Inside a robot's forearm, a motor shaft and a pinion shaft, both 20 mm thick, face each other on one line with 783 mm between their ends. A shaft is wanted to join them through keyed sleeve couplings, bore 20 mm and 60 mm long, for keys 6 mm wide; treat the couplings as hinges. It runs at up to 4,500 rpm and carries 19 N m at peak. Another motor stands beside it, so nothing may reach further than 17 mm from its axis. Each robot has two, which makes 600 a year.

Torque is no difficulty: 19 N m gives 12 MPa in a 20 mm end. Whirling decides the thickness. A steel bar hinged over 779 mm whirls at about 200 rpm per millimetre of diameter, so 28 mm gives 5,600 rpm, a quarter above top speed. A 22 mm bar would whirl at 4,400 rpm, inside the working range. The 14 mm radius stays clear of the neighbouring motor.

C45 bright bar comes straight and to size, so the middle is left as bought. Only the last 29 mm at each end are turned and ground to 20 mm, where they enter the couplings by half their length. Each end has a keyseat for a 22 mm long key.

At 779 mm the shaft leaves 2 mm to the neighbour at each end, for heat and for length errors.

CAD program (OpenSCAD, mm):

```openscad
// Connecting shaft.

$fn = 96;

BEARING_FIT = 0.011;

LONG_KEY = [6, 22];  // width, length
KEY_PROUD = 2.5;

CONNECTING_SHAFT_LENGTH = 779;
CONNECTING_SHAFT_D = 28;
CONNECTING_END_D = 20 + BEARING_FIT;
CONNECTING_END_LENGTH = 29;
CHAMFER = 0.6;

// diameter of the seat, middle of the key along the shaft
CONNECTING_SHAFT_KEYS = [[20, 14], [20, CONNECTING_SHAFT_LENGTH - 14]];

// The half section of a turned piece, with its chamfers.
module lathe_section() {
    end_r = CONNECTING_END_D / 2;
    shaft_r = CONNECTING_SHAFT_D / 2;
    start = CONNECTING_END_LENGTH;
    end = CONNECTING_SHAFT_LENGTH - CONNECTING_END_LENGTH;

    polygon([
        [0, 0],
        [end_r - CHAMFER, 0],
        [end_r, CHAMFER],
        [end_r, start],
        [shaft_r - CHAMFER, start],
        [shaft_r, start + CHAMFER],
        [shaft_r, end - CHAMFER],
        [shaft_r - CHAMFER, end],
        [end_r, end],
        [end_r, CONNECTING_SHAFT_LENGTH - CHAMFER],
        [end_r - CHAMFER, CONNECTING_SHAFT_LENGTH],
        [0, CONNECTING_SHAFT_LENGTH]
    ]);
}

module make_key(key) {
    width = key[0];
    length = key[1];
    linear_extrude(width)
        hull()
            for (side = [-1, 1])
                translate([side * (length - width) / 2, 0])
                    circle(d = width);
}

module key_place(key, d, z) {
    translate([d / 2 + KEY_PROUD - key[0], 0, z])
        rotate([0, 90, 0])
            children();
}

module make_connecting_shaft() {
    difference() {
        rotate_extrude()
            lathe_section();
        for (seat = CONNECTING_SHAFT_KEYS)
            key_place(LONG_KEY, seat[0], seat[1])
                make_key(LONG_KEY);
    }
}

make_connecting_shaft();
```
